One end of a moving beam rests on a ball bushing that runs along a 10 mm shaft; this housing sits between them. The beam's other end is guided firmly, so here the bushing may carry weight but must never fight that guide sideways. Allow for 0.5 mm of error each way.

Datum: the shaft's axis at the bushing's middle. The bushing is 19 mm in diameter and 55 mm long. The beam's saddle lies flat 13 mm above the axis. It has four M4 clearance holes, 28 mm across by 21 mm along the shaft, centred on the datum. It also has two slip holes for 3 mm dowels, 28 mm apart, 21 mm along from the datum. The frame is 16 mm below the axis, and fixed blocks come to 48 mm from the datum along the shaft.

Load 40 N down. 100 a year, used indoors.

Sideways freedom comes from the bore itself: it is oblong, 20 mm wide and 19 mm high. The bushing is held up and down but can shift 0.5 mm to either side, so errors between the two guides don't turn into force.

Along the shaft, two 20 mm circlips hold the bushing, in 21 mm grooves just beyond its ends. That makes the housing 62 mm long. It is 40 mm wide for the saddle's screws and 26 mm high, which leaves 3 mm above the frame. The lower corners are bevelled 8 mm.

The top has four M4 threads and two 2.98 mm holes that grip the dowels. The housing is milled from 6061-T6. The oblong bore and one groove are cut from one end, the other groove from the other.

The part in build123d (millimetres):

```python
"""Bushing housing."""

"""The origin is the shaft's axis at the bushing's middle. z runs along the shaft, toward the dowels; y is up.
"Out" counts from the beam's face, against z. SHAFT_Z, BEAM_Z and SADDLE_Z are heights above the frame."""

from build123d import *

PITCH = {3: 0.5, 4: 0.7, 5: 0.8}
THREAD_DEPTH = {3: 7.5, 4: 9.5, 5: 13}
LEAD_IN = 0.5
DOWEL_D, DOWEL_L, DOWEL_TIGHT, DOWEL_PILOT = 3, 8, 2.98, 2.8  # ISO 2338: half is pressed into one piece, half slips into the other
DOWEL_DEPTH = DOWEL_L / 2 + 0.5
SHAFT_Z = 16
BUSH_D = 19
BUSH_L = 55
BUSH_FLOAT = 0.5  # to each side, in an oblong bore: the bushing carries weight only, so the beam's two guides cannot bind
CIRCLIP_BORE = 20
CIRCLIP_D = 21
CIRCLIP_GROOVE = 1.1
BEAM_T = 10
BEAM_Z = 35
SADDLE_FOOT = 6
SADDLE_Z = BEAM_Z - SADDLE_FOOT
GUIDE_OUT, SADDLE_HOLES = 16, (28, 21)
SADDLE_DOWELS = [(e * SADDLE_HOLES[0] / 2, -BEAM_T / 2) for e in (-1, 1)]  # under the beam
RISER_W = 40
BUSH_HOUSING_L, BUSH_HOUSING_H, BUSH_HOUSING_BEVEL = 62, 2 * (SADDLE_Z - SHAFT_Z), 8  # underside
Y = Vector(0, 1, 0)
Z = Vector(0, 0, 1)
ENDS = (-1, 1)
UNDER_TOP = (Align.CENTER, Align.CENTER, Align.MAX)


def at(point, z=Z, x=None):
    """A place whose z axis points along z."""
    return Plane(point, x_dir=x, z_dir=z).location


def grid(dx, dy, z=0, y=0):
    return [(i * dx / 2, y + j * dy / 2, z) for i in ENDS for j in ENDS]


def drill(points, normal, d, depth):
    """Holes from points on a face with this outward normal."""
    with Locations(*[at(p, normal) for p in points]):
        Cylinder(d / 2, depth, align=UNDER_TOP, mode=Mode.SUBTRACT)


def tap(points, normal, size, depth=None):
    """Blind threads; the core hole runs three pitches deeper."""
    depth = depth or THREAD_DEPTH[size]
    drill(points, normal, size, depth)
    drill(points, normal, size - PITCH[size], depth + 3 * PITCH[size])


def dowel_holes(points, normal, d=DOWEL_D):
    """Reamed for half a dowel; the pilot hole runs deeper."""
    drill(points, normal, d, DOWEL_DEPTH)
    drill(points, normal, DOWEL_PILOT, DOWEL_DEPTH + 1)


def lead_in(point, normal, d, size=LEAD_IN):
    with Locations(at(point, normal)):
        Cone(d / 2, d / 2 + size, size, align=UNDER_TOP, mode=Mode.SUBTRACT)


def corners(sketch, x, y):
    """The sketch's corners at (x, y) and (-x, y)."""
    return [v for v in sketch.vertices() if abs(abs(v.X) - x) + abs(v.Y - y) < 0.01]


def bush_housing_outline():
    with BuildSketch() as sketch:
        Rectangle(RISER_W, BUSH_HOUSING_H)
        chamfer(corners(sketch, RISER_W / 2, -BUSH_HOUSING_H / 2), BUSH_HOUSING_BEVEL)
    return sketch.sketch


with BuildPart() as housing:
    extrude(bush_housing_outline(), BUSH_HOUSING_L / 2, both=True)
    with BuildSketch():
        SlotCenterToCenter(2 * BUSH_FLOAT, BUSH_D)
    extrude(amount=BUSH_L / 2, both=True, mode=Mode.SUBTRACT)
    for e in ENDS:
        drill([(0, 0, e * (BUSH_L / 2 + CIRCLIP_GROOVE))], Z * e, CIRCLIP_D, CIRCLIP_GROOVE)
        drill([(0, 0, e * BUSH_HOUSING_L / 2)], Z * e, CIRCLIP_BORE, (BUSH_HOUSING_L - BUSH_L) / 2 - CIRCLIP_GROOVE)
        lead_in((0, 0, e * BUSH_HOUSING_L / 2), Z * e, CIRCLIP_BORE)
    tap([(x, BUSH_HOUSING_H / 2, z) for x, z, _ in grid(*SADDLE_HOLES)], Y, 4)
    dowel_holes([(x, BUSH_HOUSING_H / 2, GUIDE_OUT - out) for x, out in SADDLE_DOWELS], Y, DOWEL_TIGHT)

result = housing.part
```
